- Breaks the light beams of slotted sensors as a carriage passes them.
- Datum: x along the travel from the rail's motor end, y from the centreline, z from the bench.
- Carriage side: a flat face at y = 43, z 23 to 48. Two M3 threads, 10 apart, at z = 34; their middle is 10 behind the carriage's middle, toward the motor.
- Sensors: slots centred on y = 52, 5 wide, open at the top at z = 19, with their floor at z = 10.
- Limit beams at x = 25 and 259. The carriage's middle works from 47 to 257 and hits stops at 45 and 259.
- Each limit must switch at the end of the work and stay dark up to the stop and a little past it.
- No load but knocks from hands. One per module, 1,200 a year.

The switching points fix the length. At 47 the trailing edge must reach the beam at 25, so it lies 22 behind the carriage's middle. At 257 the leading edge must reach 259, so it lies 2 ahead. That makes 24 mm, centred on the two screws. At either stop the flag still covers the beam by 2 mm.

The blade has to stand 9 mm out from the carriage. A strip of 1.52 mm steel with two 45° bends does that in one piece, and it is stiff enough to take a knock. It is laser cut, bent and zinc plated.

In the 5 mm slot the blade has 1.7 on each side. It ends at z = 13, so it dips 6 mm into the slot and stays 3 off the floor. Holes of 3.4 take the M3 screws.

CAD program (FreeCAD, mm):

```python
"""Flag. x = 0 lies midway between its two screws, 10 behind the carriage's middle; y and z count as in the brief."""

import FreeCAD as App
import Part
from FreeCAD import Vector
from math import radians, tan

CLEARANCE = {2.5: 2.9, 3: 3.4, 4: 4.5, 5: 5.5}
carriage_width = 86
flag_x = -10
flag_screw_pitch = 10
flag_screw_z = 34
bend_r = 1.5
sensor_y = 52
flag_sheet, flag_top, flag_jog_z, flag_bottom = 1.52, 38, 28, 13
flag_length = 24  # it keeps each limit shaded up to the stop, and 2 beyond
flag_jog_angle = 45
flag_jog = sensor_y - carriage_width / 2 - flag_sheet / 2
flag_blade_z = flag_jog_z - flag_jog / tan(radians(flag_jog_angle))

flag_screws = [flag_x + s * flag_screw_pitch / 2 for s in (-1, 1)]


def fillet_corners(shape, corners, radius):
    """Round the edges along x whose middles lie at these corners."""
    edges = [e for e in shape.Edges if any(e.CenterOfMass.distanceToPoint(c) < 0.01 for c in corners)]
    return shape.makeFillet(radius, edges)


def make_flag():
    y = carriage_width / 2 + flag_sheet / 2
    half = flag_sheet / 2
    mitre = half * tan(radians(flag_jog_angle / 2))

    # The section of a bent strip about its middle line, with sharp corners
    points = [
        Vector(0, y - half, flag_top),
        Vector(0, y - half, flag_jog_z - mitre),
        Vector(0, sensor_y - half, flag_blade_z - mitre),
        Vector(0, sensor_y - half, flag_bottom),
        Vector(0, sensor_y + half, flag_bottom),
        Vector(0, sensor_y + half, flag_blade_z + mitre),
        Vector(0, y + half, flag_jog_z + mitre),
        Vector(0, y + half, flag_top),
    ]
    section = Part.Face(Part.makePolygon(points + points[:1]))
    flag = section.extrude(Vector(flag_length, 0, 0))
    flag.translate(Vector(-flag_length / 2, 0, 0))

    # Inside and outside of the two bends
    flag = fillet_corners(flag, [points[2], points[6]], bend_r)
    flag = fillet_corners(flag, [points[1], points[5]], bend_r + flag_sheet)

    for x in flag_screws:
        start = Vector(x - flag_x, y - flag_sheet, flag_screw_z)
        flag = flag.cut(Part.makeCylinder(CLEARANCE[3] / 2, 2 * flag_sheet, start, Vector(0, 1, 0)))
    return flag


result = make_flag()
Part.show(result)
```
